- Seals the battery lid of a survey drone against rain; 150 a year.
- Datum: centre of the hatch, on the flat roof.
- The hatch has a raised edge. With the fillet at its foot it takes up about 213 x 339 mm, corners about 54 mm.
- The lid's flat metal rim comes down to 4 mm above the roof. It covers everything from a 212 x 338 mm opening out to 238 x 380 mm, the outer outline being centred 2 mm toward the hinge.
- Two M4 nuts hang 3.2 mm below the rim at x = ±12.5, y = 182.5 mm. They are 8.1 mm across corners. They swing up with the lid about a hinge pin at y = 195 mm, 13.5 mm above the roof.
- The lid can press the whole seal with about 70 N.
- It is opened at every battery change and stands in sun and rain.

The seal has to close a 4 mm gap with only 70 N, so it must be soft and narrow. I cut it from 6 mm self-adhesive foam, which closes by a third.

The ring is 234 x 360 mm outside and 214 x 340 mm inside, with 65 and 55 mm corners. That gives a 10 mm band all the way round, just clear of the fillet at the raised edge. Its mean length is about 1,045 mm, so 70 N gives 70 / 10,450 mm² = 6.7 kPa. The foam must reach its squeeze at or below that pressure.

The two nuts overlap the outer edge. Notches of 5 mm radius would clear them by about 1 mm with the lid shut, but not as the lid swings: a nut's lower corner starts 16.5 mm inward of the hinge pin and 12.7 mm below it, and is 19.5 mm inward when it passes the top of the free foam. So it would dig up to 2 mm into the foam at every battery change. I therefore give the notches 7.5 mm radius, which clears the swing by 0.5 mm and still leaves 5 mm of unbroken foam on the inside. Laser cutting from sheet needs no tool.

The part in CadQuery (millimetres):

```python
"""Lid gasket. The origin lies on the roof, 4 mm from the hatch's centre on the side away from the hinge."""

import cadquery as cq

HATCH_Y = 4
GASKET_OUT = (234, 360, 65)
GASKET_IN = (214, 340, 55)
GASKET_T = 6
HINGE_Y = 199
HINGE_HOLES = 25
LID_SCREWS = [(x * HINGE_HOLES / 2, HINGE_Y - HINGE_HOLES / 2) for x in (1, -1)]


def rounded_plate(width, height, radius):
    return (
        cq.Workplane("XY", origin=(0, HATCH_Y, 0))
        .rect(width, height)
        .extrude(GASKET_T)
        .edges("|Z")
        .fillet(radius)
    )


gasket = rounded_plate(*GASKET_OUT).cut(rounded_plate(*GASKET_IN))

# room for the hinge's nuts as the lid swings, outside the seal
nut_room = cq.Workplane("XY").pushPoints(LID_SCREWS).circle(7.5).extrude(GASKET_T)

result = gasket.cut(nut_room)
```
